Where a ladder's base bar crosses the slotted end of a stile, one piece must line the slot, close the tube and hold a nut.

Datum: the stile's end, x = 0, with x running into the tube; y through the depth.

- Stile: 60 x 25 mm outside, 57 x 22 mm inside. The slot is 29 mm wide along y and 38 mm deep, with 5 mm corners, through both wide walls.
- Bar: 50 mm along x, 25 mm along y, 2.5 mm corners, centred at x = 11. It is laid in from the end.
- An M6 bolt runs along y at x = 11. Its locknut, 10 mm across flats and 7 mm high, must stay inside the stile and not turn.
- The bar pushes inward with 735 N.
- The end may touch house walls, so no sharp or metal edges there.
- 120,000 a year, for outdoor use.

One moulding can do all three jobs. I choose PA6-GF30, which is stiff enough to hold a nut and cheap to mould at this volume.

A plug reaches 48 mm into the tube on both sides of the bar. Between bar and slot lies a liner, 1.4 mm thick at the sides and 2 mm at the slot's end. There it passes 735 N to the edges of the two wide walls. Draft has narrowed the liner by then, so it covers 1.17 mm of each wall's 1.5 mm, over 18 mm between the corners, and bears at about 17 MPa, still far below the plastic's strength. The bar's seat widens toward the mouth, which gives draft and leads the bar in. A 9 mm cap with rounded edges covers the stile's end.

One leg has a hexagonal pocket 10.2 mm across flats. The nut drops in from the side, and the stile's narrow wall then shuts it in. Both legs are cored to 2.5 mm side walls to avoid sinks. The nut's leg is cored from both ends, which leaves a sleeve round the pocket.

The model, in CadQuery:

```python
"""Insert. Caps the stile's end (x = 0), lines its slot and holds the locknut."""

import math

import cadquery as cq

STILE_D, STILE_W, STILE_R = 60, 25, 3
WALL = 1.5
STILE_FOOT = -457
BAR_H = 50
BAR_D = 25
BAR_R = 2.5
BAR_X = -446
LINER = 2  # of the insert, between bar and stile
SLOT_W, SLOT_X, SLOT_R = BAR_D + 2 * LINER, BAR_X + BAR_H / 2 + LINER, 5
CAP_H, INSERT_H, INSERT_WALL = 9, 48, 2.5
PLUG_D, PLUG_W = STILE_D - 2 * WALL - 0.5, STILE_W - 2 * WALL - 0.4
CORE_D, CORE_W, CORE_Y, DRAFT = 10.5, PLUG_W - 2 * INSERT_WALL, (PLUG_D + BAR_D) / 4, 0.5
BOLT_HOLE = 6.6
BOLT_X = BAR_X - STILE_FOOT
NUT_AF, NUT_Y, NUT_WALL = 10, 15.5, 2.2  # ISO 10511 M6; it lies in the insert, so that it can't stand out toward a house wall
NUT_SEAT = cq.Plane(origin=(BOLT_X, NUT_Y, 0), xDir=(0, 0, 1), normal=(0, 1, 0))


def rounded_rect(width, height, radius):
    return cq.Sketch().rect(width, height).vertices().fillet(radius)


def over_corners(across_flats):
    return across_flats / math.cos(math.radians(30))


def bar_seat():
    top, half = SLOT_X - STILE_FOOT - LINER, BAR_D / 2 + 0.1
    return (
        cq.Sketch()
        .polygon([
            (top, -half),
            (top, half),
            (top - BAR_H, half + 0.45),
            (top - BAR_H, -half - 0.45),
            (top, -half),
        ])
        .vertices(">X")
        .fillet(BAR_R)
    )


def nut_pocket():
    """It keeps the locknut from turning, and the stile's wall shuts it."""
    across_flats = NUT_AF + 0.2
    widening = 2 * STILE_D * math.tan(math.radians(DRAFT))
    return (
        cq.Workplane(NUT_SEAT)
        .polygon(6, over_corners(across_flats))
        .workplane(offset=STILE_D)
        .polygon(6, over_corners(across_flats + widening))
        .loft(ruled=True)
    )


slot, core_l = SLOT_X - STILE_FOOT, INSERT_H + CAP_H

liner = (
    cq.Workplane("YZ")
    .rect(SLOT_W - 0.3, STILE_W)
    .extrude(slot - 0.05, taper=DRAFT)
    .faces(">X")
    .edges("|Z")
    .fillet(SLOT_R)
)
plug = (
    cq.Workplane("YZ")
    .placeSketch(rounded_rect(PLUG_D, PLUG_W, STILE_R - WALL))
    .extrude(INSERT_H, taper=DRAFT)
)
cap = (
    cq.Workplane("YZ")
    .placeSketch(rounded_rect(STILE_D, STILE_W, STILE_R))
    .extrude(-CAP_H, taper=DRAFT)
    .faces("<X")
    .edges()
    .fillet(2)
)
part = liner.union(plug).union(cap)
part = part.cut(cq.Workplane("XY").placeSketch(bar_seat()).extrude(STILE_W, both=True))

# cored legs, the nut's from both ends
for x, y, depth in (
    (INSERT_WALL - CAP_H, -CORE_Y, core_l),
    (BOLT_X + NUT_WALL, CORE_Y, core_l),
    (BOLT_X - NUT_WALL, CORE_Y, -core_l),
):
    part = part.cut(
        cq.Workplane("YZ", origin=(x, y, 0))
        .placeSketch(rounded_rect(CORE_D, CORE_W, 1.5))
        .extrude(depth, taper=-DRAFT)
    )

# sleeve round the nut
part = part.union(
    cq.Workplane(NUT_SEAT)
    .workplane(offset=CORE_Y - NUT_Y)
    .polygon(6, over_corners(NUT_AF + 2 * NUT_WALL))
    .extrude(CORE_D / 2 + 1, both=True)
)

part = part.cut(
    cq.Workplane("YZ", origin=(slot + 0.5, 0, 0))
    .placeSketch(rounded_rect(BAR_D, CORE_W, 1.5))
    .extrude(INSERT_H, taper=-DRAFT)
)
part = part.cut(
    cq.Workplane("XZ", origin=(BOLT_X, 0, 0))
    .circle(BOLT_HOLE / 2)
    .extrude(STILE_D, both=True)
)
part = part.cut(nut_pocket())

result = part
```
